A truck's lift cylinder pushes on its boom through a 40 mm pin held between two lugs, and this is one of them. Taking the pin's centre as datum, the boom's underside lies 184 mm above it. The flat of the boom's steel side starts 213 mm above it and runs from 550 mm toward the boom's tip to 270 mm toward the truck. The steel sides are 211 mm apart, and the cylinder's eye, 210 mm wide, fits between the lugs. The cylinder, of 125 mm bore at 210 bar, pushes with up to 258 kN on the pair, toward the tip and almost along the boom. With two lugs to a boom and 100 booms a year, 200 are made, for use in all weathers.

Half the push, 129 kN, comes to each lug. It acts nearly parallel to the boom and 184 mm below it, so the lug is bent far more than it is pulled.

I therefore make the root long: about 383 mm where the plate leaves the flat of the boom's side, 213 mm above the pin. With 12 mm of S355 the section modulus is about 293,000 mm³, and 129 kN × 213 mm = 27.5 kN m gives 94 MPa. The front edge slopes from the pin toward the tip, so the plate stands as a strut in the direction of the push.

The pin's seat sets the thickness: 129 kN on 40 × 12 mm is 269 MPa, below the 355 MPa yield. The hole is 40.4 mm for easy fitting. The lug is laser-cut flat and laps the steel side, where it is welded and then painted with the boom.

The part in CadQuery (millimetres):

```python
"""Boom lug. The pin's centre lies at x = 2300, y = -340; x runs along the boom toward the truck, y up toward the boom, z through the plate."""

import cadquery as cq

PLATE_T = 12
LIFT_PIN_D = 40
PIN_PLAY = 0.4
LUG, LUG_PIN = [(1955, -95, 10), (2335, -95, 10), (2360, -400, 42), (2245, -385, 42), (1955, -165, 10)], (2300, -340)

piece = cq.Workplane("XY").polyline([p[:2] for p in LUG]).close().extrude(PLATE_T)

# a corner (x, y, r) is rounded
for x, y, radius in LUG:
    piece = piece.edges(cq.selectors.NearestToPointSelector((x, y, PLATE_T / 2))).fillet(radius)

result = (
    piece.faces(">Z")
    .workplane(origin=(*LUG_PIN, PLATE_T))
    .hole(LIFT_PIN_D + PIN_PLAY)
)
```
